- The lowest half turn of an upright mixing auger. It picks the feed up from the tub's floor. 100 a year.
- Datum: the auger's axis at floor level.
- It is welded to a tube of 250 mm diameter and climbs 190 mm in its half turn, anticlockwise seen from above.
- Start: as low as possible, but at least 5 mm clear of the floor.
- End: edge to edge with the next half turn, which is 8 mm thick, has a rim radius of 520 mm and starts 202 mm up.
- Tub wall: 570 mm radius at the floor. Leave 20 mm for stones.
- Two gussets stand under it, 115 and 165 degrees from its start, reaching out to 400 mm radius.
- Load: half of a 625 kg charge, spread over it.
- Abrasion, silage acid.

The wall and the 20 mm for stones allow a rim of up to 550 mm radius. I start at 545 and let the rim fall to 520, where the next flight takes over without a step. The underside runs just under 8 mm above the floor at its start.

The blank is about half a ring, laser cut from 8 mm 304 and pressed into a screw surface of 380 mm pitch. The bore radius is 125.1 mm, so it slips over the tube for welding. Each end is trimmed by 0.07 mm, though only the upper one is butt welded; the start stays free.

As a plain cantilever from the tube, 3 kN spread over the half ring gives about 2,000 N·mm per mm of root. Over 8² / 6 that is 185 MPa, close to 304's yield of 210. The gussets relieve the rear part. Nearer the start the height for them runs out: there is 71 mm under the flight at 60 degrees, and 29 mm at 20. So the leading part stays highly stressed and must be tested. If it yields, a third gusset fits at 60 degrees, up to 60 mm deep. A flight of 6 mm plate would be at about 330 MPa as the same plain cantilever, well past yield.

The model, in CadQuery:

```python
"""First flight. The origin lies on the auger's axis, 12 mm above the tub's floor: at the middle of the plate's thickness where the flight starts."""

import math
import cadquery as cq

TUBE_D = 250
FLIGHT_T = 8
FLIGHT_PITCH = 380
FLIGHT_R = (545, 520, 420, 350, 290)
FLIGHT_BORE, FLIGHT_ROOT = TUBE_D / 2 + 0.1, 0.07  # each end is cut back by half the root gap of a butt weld, though the start stays free

LEAD = FLIGHT_PITCH / (2 * math.pi)


def flight_half(r):
    """Half the flight's upright thickness at a radius."""
    return FLIGHT_T / 2 * math.hypot(1, LEAD / r)


def flight_band(bore, rim, under_side, top_side, sweep_angle=180):
    """A screw surface between two heights, each given by the radius."""
    radii = [bore + (rim - bore) * (k / 6) ** 1.6 for k in range(7)]
    low, high = ([(r, side(r)) for r in radii] for side in (under_side, top_side))
    helix = cq.Wire.makeHelix(FLIGHT_PITCH, FLIGHT_PITCH * sweep_angle / 360, bore)
    return (
        cq.Workplane("XZ")
        .spline(low)
        .lineTo(*high[-1])
        .spline(high[-2::-1], includeCurrent=True)
        .close()
        .sweep(helix, isFrenet=True)
    )


k = 0

r0, r1 = FLIGHT_R[k:k + 2]
rim = [(r0, FLIGHT_ROOT), (0, (r0 + r1) / 2), (-r1, FLIGHT_ROOT)]
outline = (
    cq.Workplane("XY")
    .moveTo(*rim[0])
    .threePointArc(rim[1], rim[2])
    .close()
    .extrude(FLIGHT_PITCH, both=True)
)

result = flight_band(FLIGHT_BORE, r0 + 20, lambda r: -flight_half(r), flight_half).intersect(outline)
```
